Closing one end of a rodless air cylinder, this cap brings in both air lines at 8 bar through forward-facing G1/4 ports and carries an M22 × 1.5 shock absorber at (−36, 81) that pushes outward with 1.6 kN on average. Measured as y rearward and z up from the base, on the barrel's end face it meets a bore plug's flange, 44 mm across and 4 mm thick, at (−4, 30), with its own face seal; a 7 mm duct at (29, 30) with an 8 × 1.5 O-ring; M6 threads at (−28, 13), (32, 13), (11, 54) and (32, 54); and a band clamp 31 mm wide, standing 9.7 mm out, from 15 to 38 mm off the bore's axis along a line leaning 50° forward. Feet bolt on outside with M6 screws, a switch cable leaves the barrel's front at z 25.5, the table's load may sweep above z 99.5, and 1,500 caps are made a year.

Milled from 6061-T6 and anodised: the drillings cross in three directions, and all can be reached with straight tools.

The two ports stand 24.8 mm apart, so their 24 mm spot faces just clear each other. The lower one is drilled 10 mm wide to the back, where it cuts the duct's drilling. The upper one meets an 8 mm hole that climbs at 30° from the plug's seat, and so passes above the lower drilling. The cap is 33.5 mm thick, which leaves 1.5 mm beside the spot faces.

A pocket 10 mm deep clears the band clamp. The front swells to y −50.5, so that at least 3.3 mm of metal remains outside the absorber's thread. The top stays at z 97.5, under the table's load. The M6 heads sink 7 mm into the outer face, which also has four M6 threads for feet. A 4 mm notch lets the cable out.

CAD program (CadQuery, mm):

```python
"""Right cap."""

import math
import cadquery as cq

BORE_Y, BORE_Z = -4, 30
SLOT_LEAN = 50  # the slot leans forward, beside the guide; about the bore's axis, v runs out through the slot and u up across it
MID_Y = 11  # middle of the rail and of the carriage's hole pattern
PITCH = {3: 0.5, 4: 0.7, 5: 0.8, 6: 1.0}
TAP_DRILL = {3: 2.5, 4: 3.3, 5: 4.2, 6: 5.0}
CLEARANCE = {3: 3.4, 4: 4.5, 5: 5.5, 6: 6.6}
COUNTERBORE = {3: 6, 4: 7.5, 6: 11}
DRILL_POINT, JIG_POINT = 140, 118
PORT_D = 13.16
PORT_DRILL = 11.8
ABSORBER_D = 22
CAP_T = 33.5
SENSOR_Z = 25.5
DUCT_Y, DUCT_Z, DUCT_D = 29, 30, 7  # air duct to the left chamber
CAP_SCREWS = [(-28, 13), (32, 13), (11, 54), (32, 54)]
CAP_HALF, CAP_H = 44, 97.5
LUG = [(-CAP_HALF, 65), (-50.5, 82), (-47, CAP_H)]  # the swelling round the absorber
CAP_EDGE = 0.4
ABSORBER_Y, ABSORBER_Z = -36, 81
PORT_X = 20  # from the cap's inner face
LOWER_PORT_Z, UPPER_PORT_Z = 25.5, 50.3
SPOT_D, SPOT_DEPTH = 24, 0.6
PORT_THREAD, PORT_DEPTH = 12, 16
CROSS_D, CROSS_END_Y = 10, DUCT_Y + 3  # drilling from a port to the duct
FEED_D, FEED_DEPTH = 8, 24  # drilling into a chamber
RIGHT_FEED_Z, RIGHT_FEED_RISE, RIGHT_FEED_L = 35, 30, 22  # on the right it climbs from the plug's seat to the upper port
DUCT_RING_SEAT = (11.2, 1.15)
CAP_SCREW_SINK = 7
FOOT_HOLES, FOOT_THREAD = [(-10, 12), (15, 12), (-10, 86), (15, 86)], 12  # M6 for foot mountings
POCKET_HALF, POCKET_V, POCKET_FRONT, POCKET_R, POCKET_DEPTH = 17.5, (13.5, 40), -42.2, 3.2, 10  # for the band retainer
RELIEF_Z, RELIEF, RELIEF_DEPTH = 82, (59, 11, 4.5), 3  # recess over the rail's end: width, height, corner
NOTCH_W, NOTCH_DEPTH, NOTCH_END_Y = 4, 6, -31.5  # leads a switch's cable out of the sensor groove
PLUG_FLANGE_D = 44
PLUG_FLANGE_T = 4
LEAN_SIN, LEAN_COS = math.sin(math.radians(SLOT_LEAN)), math.cos(math.radians(SLOT_LEAN))


def drill_depth(size, thread):
    """Depth of the tap drill under a blind thread."""
    return thread + 2 * PITCH[size]


def drilled(d, depth, angle=DRILL_POINT):
    """A blind hole that ends in the drill's point, from z = 0 downward."""
    point = d / 2 / math.tan(math.radians(angle / 2))
    return (
        cq.Workplane("XZ")
        .polyline([(0, 0), (0, -depth - point), (d / 2, -depth), (d / 2, 0)])
        .close()
        .revolve(360, (0, 0, 0), (0, 1, 0))
        .val()
    )


def from_slot(u, v):
    """The (y, z) of a point that is given across and along the slot."""
    return BORE_Y + u * LEAN_COS - v * LEAN_SIN, BORE_Z + u * LEAN_SIN + v * LEAN_COS


def on_slope(v, y):
    """Where the plane square to the slot at v meets that y."""
    return from_slot((y - BORE_Y + v * LEAN_SIN) / LEAN_COS, v)


def face_at(point, outward):
    """A place on a face, with z pointing out of the metal."""
    return cq.Location(cq.Plane(origin=point, normal=outward))


def cap_body():
    return (
        cq.Workplane("YZ")
        .moveTo(*LUG[0])
        .lineTo(-CAP_HALF, 0)
        .lineTo(CAP_HALF, 0)
        .lineTo(CAP_HALF, CAP_H)
        .lineTo(*LUG[2])
        .threePointArc(LUG[1], LUG[0])
        .close()
        .extrude(CAP_T)
        .edges(cq.selectors.NearestToPointSelector((CAP_T / 2, *LUG[0])))
        .fillet(7)
        .edges("|X and (<Z or >Z)")
        .fillet(1)
        .faces("<X or >X")
        .edges()
        .chamfer(CAP_EDGE)
    )


def retainer_pocket():
    """In (y, z); it leaves a wall to the cap's front."""
    low, high = POCKET_V
    corners = [
        from_slot(-POCKET_HALF, low),
        from_slot(POCKET_HALF, low),
        from_slot(POCKET_HALF, high),
        on_slope(high, POCKET_FRONT),
        from_slot(-POCKET_HALF, (BORE_Y - POCKET_FRONT - POCKET_HALF * LEAN_COS) / LEAN_SIN),
    ]
    return cq.Workplane("YZ").polyline(corners).close().extrude(POCKET_DEPTH).edges("|X").fillet(POCKET_R)


def rail_relief():
    width, height, corner = RELIEF
    return (
        cq.Workplane("YZ")
        .center(MID_Y, RELIEF_Z)
        .rect(width, height)
        .extrude(RELIEF_DEPTH)
        .edges("|X")
        .fillet(corner)
    )


# the ports as (height, drill behind the thread, y at which it ends)
CAP_PORTS = [(LOWER_PORT_Z, CROSS_D, CROSS_END_Y), (UPPER_PORT_Z, PORT_DRILL, BORE_Y + FEED_D / 2 + 1)]

RIGHT_FEED_WAY = cq.Vector(math.cos(math.radians(RIGHT_FEED_RISE)), 0, math.sin(math.radians(RIGHT_FEED_RISE)))
RIGHT_FEED_START = cq.Vector(PLUG_FLANGE_T, BORE_Y, RIGHT_FEED_Z) - RIGHT_FEED_WAY * (FEED_D / 2)

outer = cq.Workplane("YZ", origin=(CAP_T, 0, 0))
front = cq.Workplane("XZ", origin=(PORT_X, -CAP_HALF, 0))

# from the inner face
cap = (
    cap_body()
    .cut(retainer_pocket())
    .cut(rail_relief())
    .pushPoints([(-CAP_HALF, SENSOR_Z)])
    .slot2D(2 * (NOTCH_END_Y + CAP_HALF) + NOTCH_W, NOTCH_W)
    .cutBlind(NOTCH_DEPTH)
    .pushPoints([(BORE_Y, BORE_Z)])
    .circle(PLUG_FLANGE_D / 2 + 0.05)
    .cutBlind(PLUG_FLANGE_T)
    .cut(drilled(FEED_D, RIGHT_FEED_L + FEED_D / 2, JIG_POINT).moved(face_at(RIGHT_FEED_START, -RIGHT_FEED_WAY)))
    .cut(drilled(DUCT_D, FEED_DEPTH).moved(face_at((0, DUCT_Y, DUCT_Z), (-1, 0, 0))))
    .pushPoints([(DUCT_Y, DUCT_Z)])
    .circle(DUCT_RING_SEAT[0] / 2)
    .cutBlind(DUCT_RING_SEAT[1])
)

# from the outer face
cap = (
    cap.copyWorkplane(outer)
    .pushPoints([(ABSORBER_Y, ABSORBER_Z)])
    .hole(ABSORBER_D)
    .pushPoints(CAP_SCREWS)
    .cboreHole(CLEARANCE[6], COUNTERBORE[6], CAP_SCREW_SINK)
    .pushPoints(FOOT_HOLES)
    .hole(6, FOOT_THREAD)
    .pushPoints(FOOT_HOLES)
    .hole(TAP_DRILL[6], drill_depth(6, FOOT_THREAD))
)

# ports
for z, drill, end_y in CAP_PORTS:
    port = face_at((PORT_X, -CAP_HALF, z), (0, -1, 0))
    cap = (
        cap.copyWorkplane(front)
        .pushPoints([(0, z)])
        .cboreHole(PORT_D, SPOT_D, SPOT_DEPTH, PORT_THREAD)
        .cut(drilled(PORT_DRILL, PORT_DEPTH).moved(port))
        .cut(drilled(drill, end_y + CAP_HALF).moved(port))
    )

result = cap
```
